The upright post of a welding tractor, 200 a year, carries a swinging arm that bends it with up to 130 N m in any direction. The whole machine, up to 115 kg, also hangs from it on a hoist. Below, it stands in an aluminium foot with a 47.0 mm bore, 67 mm deep. Above the foot come a 3 mm seat, a spring 84 mm long at its shortest, a 15 mm collar and a 110 mm clamp, which needs 135 mm of lift and swivels. Collar and clamp are bored 47.5 mm. A cap with an M42 x 1.5 thread, 16 mm long, closes the top, and a 6.5 mm cable passes down the inside.

Arm and collar slide and turn on this post, and a cable runs through it, so it is a tube with a true, hard-wearing outside: drawn S235, ground to 47.4 mm and chrome plated. That leaves 0.1 mm in the clamps' bores, which close on it easily.

The length is a sum: 67 in the foot, then 3 + 84 + 15 + 110 + 135, which makes 414 mm. The cap then ends the lift, with no extra stop.

The lower 67 mm is turned to 47.05 mm, a press fit in the foot. With the 39.6 mm bore, this is also the weakest section that takes the full bending: 130 N m gives 26 MPa. The wall is there for stiffness and for the thread, not for strength.

At the top, the M42 x 1.5 thread is 21 mm long, cut inside so that the clamp can be slid on from above. A relief below it lets the threading tool run out.

The model, in FreeCAD:

```python
"""Column."""

import FreeCAD as App
import Part
from FreeCAD import Vector

FOOT_H = 75
FOOT_FLOOR = 8
COLUMN_D = 47.4
COLUMN_BORE = 39.6
COLUMN_SEAT = 47
COLUMN_L = 414
CAP_THREAD = 42

edge = 0.6

seat_r = (COLUMN_SEAT + 0.05) / 2
column_r = COLUMN_D / 2
bore_r = COLUMN_BORE / 2
relief_r = (CAP_THREAD + 0.6) / 2
thread_r = CAP_THREAD / 2

# Half the section on XZ, with its edges broken: (radius, z)
section = [
    # outside
    (seat_r - edge, 0),
    (seat_r, edge),
    (seat_r, FOOT_H - FOOT_FLOOR),
    (column_r, FOOT_H - FOOT_FLOOR),
    (column_r, COLUMN_L - edge),
    (column_r - edge, COLUMN_L),
    # inside
    (thread_r + edge, COLUMN_L),
    (thread_r, COLUMN_L - edge),
    (thread_r, COLUMN_L - 21),
    (relief_r, COLUMN_L - 21),
    (relief_r, COLUMN_L - 25),
    (bore_r, COLUMN_L - 25),
    (bore_r, edge),
    (bore_r + edge, 0),
]

points = [Vector(r, 0, z) for r, z in section]
profile = Part.Face(Part.makePolygon(points + points[:1]))

result = profile.revolve(Vector(0, 0, 0), Vector(0, 0, 1), 360)
Part.show(result)
```
